- Closes the cylinder of a water-cooled 2.5 cc glow engine and holds the plug. Heights run up from its seat on the copper shims.
- Shims: two, each 0.2 mm thick, 15.2 mm inside, 20.8 mm outside. The cylinder bore is 15.2 mm.
- Flat piston crown: stops 1.4 mm below the seat. The gap to the head should be 0.3 to 0.6 mm.
- Swept by the piston from the closing of the exhaust to its top position: 1.67 cc. Compression wanted: 7:1 to 9:1.
- Plug: 1/4-32, 5.5 mm reach, 8 mm hexagon, on a 0.5 mm washer.
- Water jacket above: bores of 38 mm up to 8.9 mm and 31 mm beyond; its roof rests at 12.1 mm. Water at 1 bar, sealed with 1 mm O-ring cord.
- Four M3 screws on a 17 mm square clamp the stack against 726 N of gas load.
- 3,000 a year.

Heat has to pass from the gas to the water, so the button is solid 6061-T6 aluminium, turned and drilled.

A 15.1 mm nose reaches 1 mm below the seat, through 0.4 mm of shims and 0.6 mm into the bore, and leaves 0.4 mm above the piston. Its flat rim squeezes the charge into a conical bowl, 10 mm narrowing to 6.6 mm. Bowl, gap and the plug's hollow hold about 0.26 cc, which gives (1.67 + 0.26) / 0.26 = 7.4:1.

The plug seats at 7 mm, so with its washer it ends flush with the top of the bowl. A 14 mm well gives a socket room.

Two lands, 37.9 and 30.9 mm, carry the O-ring grooves. Each groove leaves 0.8 mm for the 1 mm cord, a 20% squeeze. Between the lands the slimmer body leaves room for water. The 3.4 mm screw holes lie inside the upper seal and stay dry.

The part in OpenSCAD (millimetres):

```openscad
// Head button.

$fn = 96;

SIDES = [-1, 1];
PLUG_D = 6.35;
GLAND_W = 1.4;
GLAND_DEPTH = 0.8;

BORE = 15.2;
DECK = 38;
HEAD_HOLES = [for (j = SIDES, i = SIDES) [i * 8.5, j * 8.5]];
FLANGE_T = 2;
SHIM_T = 0.2;
HEAD_CLEAR = 3.4;
BUTTON_Z = DECK + FLANGE_T + 2 * SHIM_T;
JACKET_Z = 39;
JACKET_H = 16;
WELL_D = 14;
WATER_D = 38;
HUB_D = 31;
ROOF_T = 2.5;
LAND_H = 3.2;
PLUG_SEAT = 7;
BUTTON_H = JACKET_Z + JACKET_H - ROOF_T - BUTTON_Z;
BUTTON_SEALS = [LAND_H / 2, BUTTON_H - LAND_H / 2];
eps = 0.01;

// [diameter, z] points of a round form from z on; a row is [d, end] or, for a cone, [d0, d1, end].
function steps(z, rows) = [
    for (i = [0 : len(rows) - 1])
        let (
            row = rows[i],
            n = len(row),
            start = i == 0 ? z : rows[i - 1][len(rows[i - 1]) - 1]
        )
        each [[row[0], start], [row[n - 2], row[n - 1]]]
];

// Rows of a land of diameter d up to an O-ring groove at z, which seals in bore.
function gland(d, z, bore, depth = GLAND_DEPTH) =
    [[d, z - GLAND_W / 2], [bore - 2 * depth, z + GLAND_W / 2]];

BUTTON_OUT = steps(-1, [
    [BORE - 0.1, 0],
    each gland(WATER_D - 0.1, BUTTON_SEALS[0], WATER_D),
    [WATER_D - 0.1, LAND_H],
    each gland(HUB_D - 0.1, BUTTON_SEALS[1], HUB_D),
    [HUB_D - 0.1, BUTTON_H]
]);
BUTTON_IN = steps(-1, [[10, 6.6, 2], [PLUG_D, PLUG_SEAT], [WELL_D, BUTTON_H]]);

module button() {
    difference() {
        rotate_extrude()
            polygon([
                for (p = BUTTON_OUT) [p[0] / 2, p[1]],
                for (i = [len(BUTTON_IN) - 1 : -1 : 0]) [BUTTON_IN[i][0] / 2, BUTTON_IN[i][1]]
            ]);
        for (p = HEAD_HOLES)
            translate([p[0], p[1], -eps])
                cylinder(d = HEAD_CLEAR, h = BUTTON_H + 2 * eps);
    }
}

button();
```
